A nut on the M15 x 1 thread of a wafer spindle clamps two bearings' inner rings and the spacer between them against the shaft's shoulder. It bears on the lower bearing from below, where the inner ring is 15 mm inside and 19.2 outside and must be touched alone; the shaft's thread starts 0.5 mm under that ring and is 5.5 mm long, and an encoder sits 11 mm under it. The nut is tightened on the bench, after which the spindle is lowered through a 24 mm hole; it turns at up to 60 rpm and reverses with every wafer, in clean air, and 300 are needed a year.

The clamping face must be square to the thread or it will tilt the ring, so both are turned in one chucking from stainless 303.

- **Outside:** 22 mm passes the 24 mm hole with 1 mm all round.
- **Face:** the last millimetre is reduced to 18.5 mm, inside the ring's 19.2, so the nut can't rub on the outer ring.
- **Length:** 5 mm engages 4.5 turns of the thread and leaves 6 mm to the encoder.
- **Flats:** 19 mm across, for an ordinary spanner, with 2 mm left beside the thread. They are milled afterwards.

Because the spindle reverses constantly, the thread gets removable thread lock.

CAD program (build123d, mm):

```python
"""Spindle locknut."""

from build123d import *

UP = (0, 0, 1)
RIGHT = (1, 0, 0)
FRONT = (0, -1, 0)
BACK = (0, 1, 0)
SPINDLE_BEARING = (15, 19.2, 28, 7)
INNER_LAND = 18.5
LOCKNUT_L = 5
LOCKNUT_D = 22
LOCKNUT_FLATS = 19


def row(count, pitch, middle=0):
    return [middle + (k - (count - 1) / 2) * pitch for k in range(count)]


def pair(pitch, middle=0):
    return row(2, pitch, middle)


def facing(point, way):
    return Plane(point, x_dir=BACK if way[0] else RIGHT, z_dir=way)


def block(xs, ys, zs, mode=Mode.ADD, radius=0, along=UP):
    """A rectangle extruded between limits, its corners rounded as seen along an axis."""
    dx, dy, dz = (abs(high - low) for low, high in (xs, ys, zs))
    wide, high, deep = {UP: (dx, dy, dz), RIGHT: (dy, dz, dx), FRONT: (dx, dz, dy)}[along]
    with BuildSketch(facing([sum(limits) / 2 for limits in (xs, ys, zs)], along)) as outline:
        RectangleRounded(wide, high, radius) if radius else Rectangle(wide, high)
    extrude(outline.sketch, deep / 2, both=True, mode=mode)


def pad(size, zs, at=(0, 0), radius=0, mode=Mode.ADD):
    block(pair(size[0], at[0]), pair(size[1], at[1]), zs, mode, radius)


def turned(profile, mode=Mode.ADD):
    """A profile of (diameter, z), revolved about z."""
    with BuildSketch(Plane.YZ) as section:
        Polygon(*[(d / 2, z) for d, z in profile], align=None)
    revolve(section.sketch, Axis.Z, mode=mode)


bore, land = SPINDLE_BEARING[0], LOCKNUT_L - 1
with BuildPart() as nut:
    turned([(bore, 0), (LOCKNUT_D, 0), (LOCKNUT_D, land), (INNER_LAND, land), (INNER_LAND, LOCKNUT_L), (bore, LOCKNUT_L)])
    pad((LOCKNUT_FLATS, 2 * LOCKNUT_D), (0, LOCKNUT_L), mode=Mode.INTERSECT)

result = nut.part
```
